The clamp of a wall-panel robot is a weldment on a steel tube, 220 mm outside with a 6 mm wall, and this piece joins the end of that tube to the turning ring of a slewing drive. The ring has a flat face, a 130 mm centring bore on its axis and eight M12 threads on a 170 mm circle, the first at 22.5° from the clamp's long axis; the screws can only be reached from inside the tube, and three 8 mm cables pass through the middle. A 600 kg panel bends the joint with up to 1.8 kN m and the drive twists it with up to 3 kN m, on dusty sites; 40 are needed a year.

The clamp must sit square and central on the drive, and welding never leaves a plate flat. So I laser cut a disc of S355, weld it to the tube, and only then cut its face, spigot and screw holes.

The spigot is 129.92 mm in diameter and 3 mm high, a sliding fit in the ring's bore. It centres the clamp, and the screws only clamp.

Outside, the flange is 235 mm in diameter, which leaves a 7.5 mm ledge for the weld round the tube. It is 15 mm thick. The bending moment pulls the worst screw with 4 × 1800/(8 × 0.17) = 5.3 kN, 19 mm inside the tube's wall. Over its 82 mm share of the rim that makes about 33 MPa.

The eight 13.5 mm holes lie inside the tube, so the screws go in from the front. A 118 mm opening lets the cables pass and leaves a 6 mm wide wall for the spigot.

The part in CadQuery (millimetres):

```python
"""Hub flange. Its face, and the spigot that centres it in the slewing ring, are cut after welding."""

import cadquery as cq

CLEAR = {3: 3.4, 4: 4.5, 5: 5.5, 6: 6.6, 8: 9, 10: 11, 12: 13.5, 14: 15.5, 16: 17.5}
SLIDE_BORE = 130
TURN_PCD = 170
HUB_FLANGE = (235, 15)
HUB_BORE, HUB_SPIGOT = 118, (SLIDE_BORE - 0.08, 3)

(d, t), (spigot, height) = HUB_FLANGE, HUB_SPIGOT

result = (
    cq.Workplane("XY")
    .circle(d / 2)
    .extrude(t)
    .faces(">Z")
    .workplane()
    .circle(spigot / 2)
    .extrude(height)
    .faces(">Z")
    .edges()
    .chamfer(1)
    .faces(">Z")
    .workplane()
    .hole(HUB_BORE)
    .faces(">Z")
    .workplane()
    .polarArray(TURN_PCD / 2, 22.5, 360, 8)
    .hole(CLEAR[12])
)
```
